The skeleton of a 49 g toy quadcopter holds four motors, 7 mm across and 16 mm long, with 1.5 mm end caps below, shafts up, at (±42, 0) and (0, ±51) mm from its middle, with the cans' front faces 4 mm above a datum plane; each pulls up with 0.21 N, a hard landing puts 5 N on any one of them, and 200,000 frames are needed a year. From below, a 0.8 mm circuit board with its top at the datum plane and a switch 5 mm high in its middle, pressed from above by a 3 mm plunger, then a 29 x 48 mm tray, close the frame and are held at (±11.4, ±20.8) mm, and two 0.5 mm leads run from each motor's foot to the board. From above, a foam body rests on it 5 mm over the datum, clamped by a cover that seats at (±10.8, ±14) mm, 11.8 mm up. Thread-forming screws, 1.4 x 6 mm, hold tray and cover, their heads 2 mm below the datum and 1.2 mm above the cover's seats. The board's edge has a notch under each arm, 4.2 mm wide and 1.6 mm deep, and a light that shines out 4.8 mm to the left of each arm's middle, looking outwards. Four keys on the tray's rim, 3 mm long and 1.5 mm high, enter the frame's long sides at y = ±11 mm.

Four motors, a board and a foam body meet here, so I make one ABS injection moulding, parted at the datum plane. The hub is an open box with 1.05 mm walls over the board.

Each arm is an upturned channel, 4 mm wide and 3.2 mm deep. The leads lie in it between nibs 0.9 mm apart, which pinch them. Its section modulus is 4.4 mm³, so 5 N at 22.5 mm gives 26 MPa, against about 40 at yield. A 5 mm haunch joins it to the hub, and ribs carry its flanges on under the deck.

Each cup grips its can with four ribs on a 6.9 mm circle. They are straight for 6 mm and fade out below, so the core draws freely. A collar above the can takes the thrust.

Four posts rise through the foam to seat the cover. Four bosses inside the hub take the tray's screws.

The part in build123d (millimetres):

```python
"""Cross frame. z points up, and the datum plane is at z = 23 (SEAM_Z)."""

import functools
import math
from build123d import *

ROTOR_X, ROTOR_Y = 42, 51
ARMS = {"front": (ROTOR_Y, -90), "left": (ROTOR_X, 0), "rear": (ROTOR_Y, 90), "right": (ROTOR_X, 180)}  # length, heading
MOTOR_D = 7
MOTOR_TOP = 27
WALL = 1.05
HUB_W, HUB_L, HUB_R = 29, 48, 3
SEAM_Z = 23
FRAME_TOP = 28
BOARD_T = 0.8
BOARD_Z = SEAM_Z - BOARD_T
ARM_W, ARM_TOP, CHANNEL_W = 4, 26.2, 1.75
HAUNCH_L, RIB_HEEL, SWITCH_WELL = 5, (2, 4), 5.6  # each arm rises to the deck, and its flanges run on under it as ribs
RIB_Z = {ROTOR_X: 24.4, ROTOR_Y: 25}  # their lower edge, by the arm's length: the long ones leave more room over the board
NOTCH_DEEP, BOARD_PLAY = 1.6, 0.2  # the ribs' heels locate the board in four notches, through which the leads pass
NIB_D, NIB_GAP, NIBS_BACK = 1.2, 0.9, (9, 16)  # pairs that pinch the leads in the channel, from the motor's axis
CUP_D, CUP_FOOT = 9.7, 9.5
GRIP_D, GRIP_L = 6.9, 6  # the circle within four crush ribs, and their straight length, below which they fade out
COLLAR_D, COLLAR_H, COLLAR_HOLE = 7.4, 1.2, 4.4
SLIT_W, SLIT_TOP, EAR_W, EAR_OUT, EAR_Z = 3, 19.2, 4, 5.8, (20.1, 27.3)
CUP_SEAT = [(MOTOR_TOP, 7.04, GRIP_D, 0.55), (MOTOR_TOP - GRIP_L, 7.17, GRIP_D, 0.43), (CUP_FOOT, 7.4, 7.12, 0.21)]  # z, bore, within the ribs, their width
CUP_SLITS = [(0, SLIT_TOP), (90, SLIT_TOP), (-90, SLIT_TOP), (180, CUP_FOOT + 2)]  # heading, top; the short one lets the leads in
DUCT_OUT, DUCT_FOOT = 6.3, 12.5
POST_X, POST_Y, POST_D, POST_TOP = 10.8, 14, 3.6, 34.8
CORNER_X = 11.4
CORNER_Y = 20.8
CORNER_D = 4.8
SCREW_L = 6
PILOT_D = 1.1
KEY_Y, KEY_L, KEY_H = 11, 3, 1.5
LAMP_OFFSET = 4.8
LAMP_WINDOW = (3, 1.8)
COVER_SEAT = 36
PLUNGER_D = 3
BASE = (Align.CENTER, Align.CENTER, Align.MIN)
CUT = Mode.SUBTRACT


def four(x, y):
    return [(x, y), (-x, y), (-x, -y), (x, -y)]


def pin(d, z0, z1, draft=0.0, mode=Mode.ADD):
    """A round boss or hole at the current locations, d across at z0 and narrowing towards z1."""
    high = abs(z1 - z0)
    radii = (d / 2, d / 2 - high * math.tan(math.radians(draft)))
    with Locations((0, 0, min(z0, z1))):
        if draft:
            Cone(*(radii if z1 > z0 else radii[::-1]), high, align=BASE, mode=mode)
        else:
            Cylinder(d / 2, high, align=BASE, mode=mode)


def pad(w, l, z0, z1, draft=0.0, r=0.0, mode=Mode.ADD):
    """A rectangular boss or pocket at the current locations, w by l at z0 and narrowing towards z1."""
    with BuildPart(mode=Mode.PRIVATE) as prism:
        with BuildSketch(Plane((0, 0, z0), x_dir=(1, 0, 0), z_dir=(0, 0, z1 - z0))):
            RectangleRounded(w, l, r) if r else Rectangle(w, l)
        extrude(amount=abs(z1 - z0), taper=draft)
    add(prism.part, mode=mode)


def pilot(d, z0, z1):
    """A cored hole for a thread-forming screw, with its lead-in at z0."""
    pin(d + 0.05, z0, z1, 0.6, CUT)
    pin(d + 0.6, z0, z0 + math.copysign(0.35, z1 - z0), 45, CUT)


def hub_edge(length):
    """How far out the hub's wall stands along the arm of that length."""
    return (HUB_W if length == ROTOR_X else HUB_L) / 2


@functools.cache
def motor_cup():
    """The outside of a cup about the motor's axis; the arm comes from -x."""
    with BuildPart() as cup:
        pin(CUP_D, SEAM_Z, FRAME_TOP, 1)
        pin(CUP_D, SEAM_Z, CUP_FOOT, 0.6)
        pin(COLLAR_D, FRAME_TOP, FRAME_TOP + COLLAR_H, 5)
        for z in EAR_Z:
            pad(EAR_W, 2 * EAR_OUT, SEAM_Z, z, 1, 0.5)
        with Locations((-DUCT_OUT / 2, 0)):
            pad(DUCT_OUT, ARM_W, SEAM_Z, DUCT_FOOT, 0.6)
    return cup.part


@functools.cache
def motor_seat():
    """The room in a cup: a drafted bore up to the collar, less four ribs along the pull, which begin with a lead-in."""
    with BuildPart() as room:
        for z, bore, grip, wide in CUP_SEAT:
            with BuildSketch(Plane.XY.offset(z)):
                Circle(bore / 2)
                with PolarLocations(grip / 2, 4, 45):
                    Rectangle(1, wide, align=(Align.MIN, Align.CENTER), mode=CUT)
        loft(ruled=True)
        pin(MOTOR_D + 0.7, CUP_FOOT, CUP_FOOT + 1.5, 15)
    return room.part


def cup_slit(top):
    """Towards +x, with radial sides; it narrows upwards."""
    with BuildPart() as slit:
        for z in (CUP_FOOT, top):
            with BuildSketch(Plane.XY.offset(z)):
                Polygon(*[(x, side * (SLIT_W * x / CUP_D - 0.02 * (z - CUP_FOOT))) for x, side in ((2.5, -1), (6, -1), (6, 1), (2.5, 1))], align=None)
        loft(ruled=True)
    return slit.part


def arm_root(length):
    """For an arm along x: the haunch outside the hub's wall, and two ribs from there to the well round the switch."""
    edge, low = hub_edge(length), RIB_Z[length]
    wall, deck, heel = edge - WALL / 2, FRAME_TOP - WALL / 2, edge - WALL - RIB_HEEL[0]
    with BuildPart() as haunch:
        pad(2 * (edge + HAUNCH_L), ARM_W, SEAM_Z, FRAME_TOP, 1)
        with BuildSketch(Plane.XZ):
            Polygon((wall, SEAM_Z), (edge + HAUNCH_L - 0.1, ARM_TOP), (edge - 0.1, FRAME_TOP), (wall, FRAME_TOP), align=None)
        extrude(amount=ARM_W, both=True, mode=Mode.INTERSECT)
    with BuildPart() as ribs:
        pad(2 * edge, ARM_W + 0.3, deck, SEAM_Z, 1)
        with BuildSketch(Plane.XZ):
            Polygon((SWITCH_WELL / 2, low), (edge - WALL - RIB_HEEL[1], low), (heel, SEAM_Z), (wall, SEAM_Z), (wall, deck), (SWITCH_WELL / 2, deck), align=None)
        extrude(amount=ARM_W, both=True, mode=Mode.INTERSECT)
    return [haunch.part, ribs.part]


@functools.cache
def make_cross_frame():
    deck = FRAME_TOP - WALL
    with BuildPart() as frame:
        pad(HUB_W, HUB_L, SEAM_Z, FRAME_TOP, 1, HUB_R)
        pad(2 * ROTOR_X, ARM_W, SEAM_Z, ARM_TOP, 1)
        pad(ARM_W, 2 * ROTOR_Y, SEAM_Z, ARM_TOP, 1)
        pad(HUB_W - 2 * WALL, HUB_L - 2 * WALL, SEAM_Z, deck, 1, HUB_R - WALL, CUT)
        pad(SWITCH_WELL + 2 * WALL, SWITCH_WELL + 2 * WALL, deck, RIB_Z[ROTOR_X], 1, WALL)
        for length, heading in ARMS.values():
            edge = hub_edge(length)
            with Locations(Rot(0, 0, heading)):
                add(arm_root(length))
                with Locations((length, 0)):
                    add(motor_cup())
                    # the motor's seat under the collar, and the slits that show its can
                    add(motor_seat(), mode=CUT)
                    pin(COLLAR_HOLE, FRAME_TOP + COLLAR_H, MOTOR_TOP, 2, CUT)
                    add([Rot(0, 0, turn) * cup_slit(top) for turn, top in CUP_SLITS], mode=CUT)
                # the leads' way up the cup, under the arm, through the hub's wall and down between the ribs' heels
                with Locations((edge - WALL - BOARD_PLAY - NOTCH_DEEP / 2, 0)):
                    pad(NOTCH_DEEP - BOARD_PLAY, ARM_W, SEAM_Z, BOARD_Z, 10)
                for start, end, top in ((SWITCH_WELL / 2 + WALL, edge - WALL, deck), (edge - WALL - 1, length - CUP_D / 2 + 0.2, ARM_TOP - WALL)):
                    with Locations(((start + end) / 2, 0)):
                        pad(end - start, CHANNEL_W + 0.15, DUCT_FOOT, top, 0.55, mode=CUT)
                with Locations([(length - back, side * (NIB_GAP + NIB_D) / 2) for back in NIBS_BACK for side in (1, -1)]):
                    pin(NIB_D, ARM_TOP - WALL, SEAM_Z, 3)
                with Locations((edge, LAMP_OFFSET)):
                    pad(3, LAMP_WINDOW[0], SEAM_Z, SEAM_Z + LAMP_WINDOW[1], mode=CUT)
        pad(SWITCH_WELL + 0.1, SWITCH_WELL + 0.1, RIB_Z[ROTOR_X], deck, 1, mode=CUT)
        pin(PLUNGER_D + 1.5, deck, FRAME_TOP, mode=CUT)
        with Locations(four(HUB_W / 2, KEY_Y)):
            pad(3, KEY_L + 0.2, SEAM_Z, SEAM_Z + KEY_H + 0.1, mode=CUT)
        with Locations(four(POST_X, POST_Y)):
            pin(POST_D, FRAME_TOP, POST_TOP - 0.3, 1)
            pin(POST_D - 0.25, POST_TOP - 0.3, POST_TOP, 45)
            pilot(PILOT_D, POST_TOP, COVER_SEAT - SCREW_L - 1)
        with Locations(four(CORNER_X, CORNER_Y)):
            pin(CORNER_D + 0.3, deck, SEAM_Z, 1)
            pilot(PILOT_D, SEAM_Z, FRAME_TOP)
    return frame.part


result = make_cross_frame()
```
